A stack of thin steel sheets sits on a motor shaft against a shoulder. Your part closes its other end and keeps the sheets tight; 50,000 a year.

Measure from the stack's nominal end face, away from the stack. The shaft there is 16.03 across for 4.5 mm, then falls to 15.5. A slot 3 wide and 1.2 deep runs along it under your part. The stack can end up to 1.5 late, and your part must still sit wholly on the full diameter. It must touch the stack wherever that ends.

Small pegs stand 0.25 proud of the end sheet from radius 11.45 outward, and balancing putty begins at 11.2, so stay inside both. No working load acts along the shaft here, only the spring of the sheets and vibration at 5000 rpm. The rotor runs hot, near 110 °C.

A plain pressed ring needs no groove, so it can stop wherever the stack ends. It is turned and reamed from free-cutting 11SMnPb30 bar and parted off.

Thickness is 3, which with 1.5 of excess stack just uses the 4.5 seat. The outside is 22, radius 11, inside the putty and the pegs.

The bore is 16.00 on a 16.03 shaft. For steel on steel that gives about 93 MPa of pressure, and some 1.4 kN of grip at a friction of 0.12, with slot and chamfer taken off. Only the sheets' spring and vibration act against it. Being the same kind of metal as the shaft, it keeps its grip when hot.

The edges of one face have 0.3 chamfers. That face goes first, so the bore finds the shaft.

The model, in CadQuery:

```python
"""Core collar. Its z points toward the stack, against the brief's measure: the chamfered face, at z = 3, goes first and bears on the stack."""

import cadquery as cq

CORE_BORE = 16
CORE_COLLAR_D, CORE_COLLAR_T, CORE_COLLAR_EDGE = 22, 3, 0.3  # pressed home onto the stack, wherever that ends

result = (
    cq.Workplane("XY")
    .circle(CORE_COLLAR_D / 2)
    .circle(CORE_BORE / 2)
    .extrude(CORE_COLLAR_T)
    .faces(">Z")
    .edges()
    .chamfer(CORE_COLLAR_EDGE)
)
```
